Near the pilot's feet, a power box and two circuit boards must hang between an aircraft's keel beams, sheltered from boots and rain. The beams are 24 mm wide, centred 217 mm either side of the centre line, with tapped M5 holes in their tops 45 mm ahead of the bay's middle and 40 mm behind it. The box is 160 mm wide, 104 mm long and 135 mm deep and weighs 1.9 kg. It has four tapped M5 holes in its top, 110 mm apart across and 86 mm along.

The boards are 110 × 90 mm, centred 142 mm either side, with holes 4.5 mm in from their edges, and hang with their upper faces 7 mm below the beams' tops. Hard landings reach 3.9 g. One deck goes into each of 12 craft a year.

Hanging everything underneath turns the carrier into its own roof, so a flat plate is all that is needed. It is 3 mm 6061, laser cut, with no folds.

It spans the full 458 mm over both beams and is 122 mm long, which covers the box and both boards. In a landing the box pulls with 1.9 × 9.81 × 3.9 = 73 N. Taken at mid-span over the 410 mm between the beams, that is 7.5 N·m on 183 mm³, or 41 MPa, well below yield. The plate is no step, though: a 90 kg pilot standing at mid-span brings 883 N, or 90.5 N·m and 495 MPa, against a yield of about 275 MPa, and would bend it for good. So NO STEP is painted on its top in red letters 25 mm high, between the two rows of the box's screws, where nothing covers it. The paint only warns: a pilot who stands there all the same still bends the plate.

Four 5.5 mm holes fix it to the beams and four more take the box's screws from above. Eight 4.2 mm holes receive self-clinching standoffs for the boards, pressed in before the deck is fitted. The deck lifts out with everything on it once the cables are unplugged and four screws are out. The corners have an 8 mm radius.

The model, in build123d:

```python
"""Front deck. Its top is painted NO STEP: it carries the electrics, but not a standing pilot."""

from build123d import *

KEEL_WIDTH = 24
KEEL_IN = 205
KEEL_X, KEEL_OUT = KEEL_IN + KEEL_WIDTH / 2, KEEL_IN + KEEL_WIDTH
DECK = 3  # thickness; the power box and the two boards hang under the deck, away from boots and rain
DECK_SPAN = (-64, 58)
DECK_SCREWS = (-45, 40)
POWER_BOX_SCREWS = (110, 86)
DRIVER_BOARD = (110, 90)
BOARD_INSET = 4.5
DRIVER_X = 142


def corners(width, length, x=0, y=0):
    return [(x + i * width / 2, y + j * length / 2) for i in (-1, 1) for j in (-1, 1)]


def both_sides(points):
    return [(side * x, y) for x, y in points for side in (-1, 1)]


def board_holes(size, x=0, y=0):
    return corners(size[0] - 2 * BOARD_INSET, size[1] - 2 * BOARD_INSET, x, y)


DRIVERS = [(-DRIVER_X, 0), (DRIVER_X, 0)]
DRIVER_POSTS = [p for at in DRIVERS for p in board_holes(DRIVER_BOARD, *at)]
POWER_BOX_HOLES, DECK_HOLES = corners(*POWER_BOX_SCREWS), both_sides([(KEEL_X, y) for y in DECK_SCREWS])


def deck_section(posts, holes=()):
    with BuildSketch() as deck:
        with Locations((0, sum(DECK_SPAN) / 2)):
            RectangleRounded(2 * KEEL_OUT, DECK_SPAN[1] - DECK_SPAN[0], 8)
        with Locations([*DECK_HOLES, *POWER_BOX_HOLES, *holes]):
            Circle(2.75, mode=Mode.SUBTRACT)
        with Locations(posts):
            Circle(2.1, mode=Mode.SUBTRACT)  # for self-clinching standoffs
    return deck.sketch


section = deck_section(DRIVER_POSTS)
thick = DECK

with BuildPart() as part:
    extrude(section, amount=thick, dir=(0, 0, 1))

result = part.part
```
